- Rear wall of a wheeled cabinet that carries a water trough and a pelletizer. It closes the cabinet and stiffens it.
- Datum: the cabinet's lower left corner, seen from the front; x runs right, z up.
- The cabinet is 1,610 mm long. Steel end walls at x 0–4 and 1,606–1,610, a middle wall at x 803–807 and a floor plate at z 15–23 meet the inner face. The deck lies on top at z 509.
- Fitted from inside, through the front doors: a switchgear rail (about 3 kg, M4 screws at x 825 and 1,165, z 360), an inverter (1.1 kg, M4 at x 1,225, z 278 and 422) and an M5 earth screw at x 1,125, z 290.
- A cable gland M20 × 1.5 enters from outside at x 55, z 460.
- Allow 500 kg for the loaded cabinet, on uneven floors.
- Splash water; 40 a year.

All the neighbours meet this wall square, so it can be a flat plate, 1,610 × 509 × 4 mm, laser-cut from S235. That steel welds readily to the other walls, and the cabinet is painted afterwards.

Strength does not set the thickness. With half of the 500 kg in the middle of the full length, the bending moment is 2,450 × 1,610 / 4 = 986,000 N mm. Divided by 4 × 509² / 6 = 172,700 mm³, that is 6 N/mm².

The threads do set it. The fitter works through the front doors and cannot hold nuts behind the wall, so the screws' holes are tapped in the plate itself, as is the gland's. In 4 mm an M5 screw has five turns and the gland's M20 × 1.5 has 2.7. In 2 mm sheet the M5 would be left with 2.5.

The outline's edges are broken by 0.4 mm, because hands meet them when the cabinet is moved.

The model, in CadQuery:

```python
"""Cart back."""

import cadquery as cq

BOTH = (-1, 1)
PLATE_EDGE = 0.4


def about(size, middle=0):
    return middle - size / 2, middle + size / 2


FLOOR_Z = 150
LOW_Z = 670
DECK_T = 10
WALL_T = 4
CART_X, CART_L, CLAD_T = 2275, 1610, 1
CART_TOP = LOW_Z - CLAD_T - DECK_T
CART_BACK_HOLES = []
UPRIGHT_L = 360
SMALL_INVERTER = (80, 130, 120)
CART_RAIL_AT = 3270, 510
CART_BACK_HOLES += [(4, [(x, CART_RAIL_AT[1]) for x in about(UPRIGHT_L - 20, CART_RAIL_AT[0])])]
CART_INVERTER_AT = (3500, 500)
CART_BACK_HOLES += [(4, [(CART_INVERTER_AT[0], CART_INVERTER_AT[1] + s * (SMALL_INVERTER[1] / 2 + 7)) for s in BOTH])]
GLAND = (20, 24, 10.1)
LINK_GLANDS = [(1670, 596), (2330, 610)]
CART_BACK_HOLES += [(GLAND[0], LINK_GLANDS[1:])]
CART_EARTH_AT = 3400, 440
CART_BACK_HOLES += [(5, [CART_EARTH_AT])]


def make_cart_back():
    plate = (
        cq.Workplane("XY")
        .box(CART_L, WALL_T, CART_TOP - FLOOR_Z, centered=False)
        .faces("<Y or >Y")
        .edges()
        .chamfer(PLATE_EDGE)
    )
    for d, places in CART_BACK_HOLES:
        tools = (
            cq.Workplane("XZ")
            .pushPoints([(x - CART_X, z - FLOOR_Z) for x, z in places])
            .circle(d / 2)
            .extrude(-WALL_T)
        )
        plate = plate.cut(tools)
    return plate


result = make_cart_back()
```
